The ring finger of a left-hand training glove needs a cloth back over its first joint that also covers the skin between the fingers.

Sizes are from the strip's rear edge and from the finger's centreline:
- At 0 it is butted to a tab of the hand's back panel, which reaches 11.3 mm toward the middle finger and 13 mm toward the little finger.
- At 40 mm it is butted to a strip 23 mm wide.
- The skin to cover is widest at 28 mm: about 14 mm toward the middle finger and 17 mm toward the little finger.
- Rigid feet, 7 mm long and 18 mm wide, are bonded on at 0, 20 and 40 mm. The cloth bends 10 degrees between them at rest.
- In a fist the free cloth must stretch by about 40% with little force.

20,000 a year.

Covering the gaps and stretching over the knuckle can be one piece of cloth, which saves two seams in the place that moves most. I use 2 mm super-stretch neoprene of 0.4 MPa, cut on a steel-rule die, since a curved edge costs a die no extra step.

The strip is 40 mm long. At the rear it reaches 11.8 and 14 mm from the centreline, just past the tab. From there both edges swell to 14.2 and 17 mm at 28 mm, then round off to 11.5 mm each, where the next strip begins. The two sides differ because the little finger stands further off than the middle one.

The webs have a price. At the widest point the cloth is 31 mm across instead of 23, so it is about a third stiffer there and leaves more of the stretch to the narrower cloth ahead.

The part in FreeCAD (millimetres):

```python
"""Ring strip."""

import math
import FreeCAD as App
import Part
from FreeCAD import Vector

PITCH, EASY = 20, 10
ANCHOR_L = 7
CLOTH_T = 2
FINGER_W = 23
WEBS = {"ring": ((11.8, 14.2), (14, 17))}  # right and left edge, at the rear and at the widest
WEB_PEAK = 28
HALF_FOOT, SPAN = ANCHOR_L / 2, PITCH - ANCHOR_L  # the cloth lies flat under each anchor and bends between them


def pos(x=0, y=0, z=0):
    return App.Placement(Vector(x, y, z), App.Rotation())


def bent(radius, angle):
    """The step along cloth that bends away from its top face."""
    return pos(z=-radius) * App.Placement(Vector(), App.Rotation(Vector(0, 1, 0), angle)) * pos(z=radius)


def along(stretches, distance):
    """The place on the cloth's top face at a distance from its start."""
    at = pos()
    for length, angle in stretches:
        run, distance = min(max(distance, 0), length), distance - length
        at = at * (bent(length / math.radians(angle), angle * run / length) if angle else pos(run))
    return at


def spot(at, x=0, y=0, z=0):
    return at.multVec(Vector(x, y, z))


POCKET_R = FINGER_W / 2


def cloth(thick, width, stretches):
    """A strip of cloth as it lies in the glove, its top face starting on z = 0."""
    edges, start = [], 0
    for length, angle in stretches:
        places = [along(stretches, start + length * share) for share in (0, 0.5, 1)]
        for z in (0, -thick):
            a, m, b = (spot(at, y=-width / 2, z=z) for at in places)
            edges.append(Part.Arc(a, m, b).toShape() if angle else Part.makeLine(a, b))
        start += length
    for far in (0, start):
        at = along(stretches, far)
        edges.append(Part.makeLine(spot(at, y=-width / 2), spot(at, y=-width / 2, z=-thick)))
    section = Part.Face(Part.Wire(Part.sortEdges(edges)[0]))
    return section.extrude(Vector(0, width, 0))


def web_edge(finger, side):
    """Points of one edge of a webbed strip, measured along its top face and across it. It swells from the rear and rounds off into the finger."""
    rear, widest = WEBS[finger][side > 0]
    swell = [(WEB_PEAK * k / 8, rear + (widest - rear) * math.sin(k * math.pi / 16)) for k in range(8)]
    nose = [(WEB_PEAK + (2 * PITCH - WEB_PEAK) * k / 6, POCKET_R + (widest - POCKET_R) * (1 - (k / 6) ** 2)) for k in range(7)]
    return [(x, side * y) for x, y in swell + nose]


finger = "ring"

# stretches of (length, bend)
stretches = [(HALF_FOOT, 0), (SPAN, EASY), (ANCHOR_L, 0), (SPAN, EASY), (HALF_FOOT, 0)]
blank = cloth(CLOTH_T, 2 * FINGER_W, stretches)
middle = along(stretches, PITCH)

edges, ends = [], []
for side in (-1, 1):
    points = [Vector((middle.inverse() * along(stretches, far)).Base.x, y, -PITCH) for far, y in web_edge(finger, side)]
    curve = Part.BSplineCurve()
    curve.interpolate(points)
    edges.append(curve.toShape())
    ends.append((points[0], points[-1]))
right, left = ends
for end in (0, 1):
    edges.append(Part.makeLine(right[end], left[end]))
web = Part.Face(Part.Wire(Part.sortEdges(edges)[0])).extrude(Vector(0, 0, 2 * PITCH))
web.Placement = middle

result = blank.common(web)
Part.show(result)
```
